The middle of a robot's forearm needs a housing between two side covers. The datum is the wrist's pivot axis, which runs along x; y goes back to the elbow, z up.

The covers meet it at x = -32 and 32. Seen from the side they have a 42 mm half-height, from the wrist back to a round end about y = 170. At y = 215 the elbow's housing begins, and the forearm rolls against it. A motor 40 mm square, with plugs reaching 31 mm from its axis, crosses the sleeve at y = 105, z = 0.

A structural plate has its face at x = 38, with M4 threads at y = 78 and 165, z = -31 and 31. Long screws from the -x cover pass through the sleeve into it. In front, a wrist body 61 mm wide swings up to 120 degrees either way from straight ahead. One per arm, 100 a year; indoor, wiped wet.

The screws decide the inside. They clamp a cover through the sleeve onto the plate, and a thin shell would be squeezed. So four tubes, 9 mm outside with 4.5 mm holes, run from x = -32 to the plate at 38 and take that force. Short ribs tie them to the skin.

Such a shape, with tubes standing past the edge, would need a costly mould. At 100 a year I sinter it in PA12 with a 2.5 mm wall, then fill and paint it. Both sides are open, so the powder falls out.

The sleeve starts at y = 65 with a closing wall. With the wrist folded back fully, its body passes the wall's corner by 65 x 0.866 - 42 x 0.5 - 30.5 = 4.8 mm. At the rear a neck of 40 mm radius runs to y = 214, 1 mm short of the elbow.

The closing wall runs on past the sleeve's edge, to x = 37.5. If it ended with the skin at x = 31.8, it would leave a slot of 38 - 31.8 = 6.2 mm beside the plate, 79 mm high, through which a wet cloth can wet the motor and its plugs. Past x = 31.8 its half-height is 39 mm, to slip inside the +x cover, which has 39.5 mm there. The 38 - 37.5 = 0.5 mm left at the plate keeps the screws' force on the tubes; it holds off a cloth, but is no seal.

The part in CadQuery (millimetres):

```python
"""Forearm sleeve."""

import cadquery as cq

FOREARM = 335
THIN_SHELL = 2.5
J4_FACE = -121
J5_FACE = 8
FOREARM_R, FOREARM_X, FOREARM_SPAN, WRIST_GAP, WRIST_ROOM = 42, 68, 170, 32, 65
FOREARM_END = FOREARM + J4_FACE
CABLE_COVER_SCREWS = [(y, z) for y in (78, 165) for z in (-31, 31)]
SIZE_14_FRONT, SIZE_14_FLANGE = 23, 7
FOREARM_PLATE_X = J5_FACE + SIZE_14_FRONT + SIZE_14_FLANGE
CLEAR = {2: 2.4, 2.5: 2.9, 3: 3.4, 4: 4.5, 5: 5.5, 6: 6.6, 8: 9}


def block(x0, x1, y0, y1, z0, z1):
    return cq.Workplane("XY", origin=(x0, y0, z0)).box(x1 - x0, y1 - y0, z1 - z0, centered=False)


def forearm_skin(wall=0):
    r = FOREARM_R - wall
    body = (
        cq.Workplane("YZ", origin=(0, FOREARM_SPAN / 2, 0))
        .slot2D(FOREARM_SPAN + 2 * r, 2 * r)
        .extrude(FOREARM_X - wall, both=True)
    )
    end = (
        cq.Workplane("XZ", origin=(0, FOREARM_SPAN, 0))
        .circle(r - 2)
        .extrude(-(FOREARM_END + wall - FOREARM_SPAN))
    )
    return body.union(end)


x0, x1 = -WRIST_GAP, WRIST_GAP - 0.2
inside = FOREARM_R - THIN_SHELL - 0.5  # half-height that slips inside the +x cover
side = cq.Workplane("YZ", origin=(x0, 0, 0))

bosses = side.pushPoints(CABLE_COVER_SCREWS).circle(9 / 2).extrude(FOREARM_PLATE_X - x0)
ribs = side.pushPoints([(y, z * 36 / 31) for y, z in CABLE_COVER_SCREWS]).rect(4, 8).extrude(x1 - x0)
screw_holes = (
    cq.Workplane("YZ")
    .pushPoints(CABLE_COVER_SCREWS)
    .circle(CLEAR[4] / 2)
    .extrude(50, both=True)
)

result = (
    forearm_skin()
    .cut(forearm_skin(THIN_SHELL))
    .intersect(block(x0, x1, WRIST_ROOM, FOREARM, -50, 50))
    .union(block(x0, x1, WRIST_ROOM, WRIST_ROOM + THIN_SHELL, -FOREARM_R, FOREARM_R))
    # the wall runs on to the plate, and keeps a wet cloth from the motor
    .union(block(0, FOREARM_PLATE_X - 0.5, WRIST_ROOM, WRIST_ROOM + THIN_SHELL, -inside, inside))
    .union(bosses)
    .union(ribs)
    .cut(screw_holes)
)
```
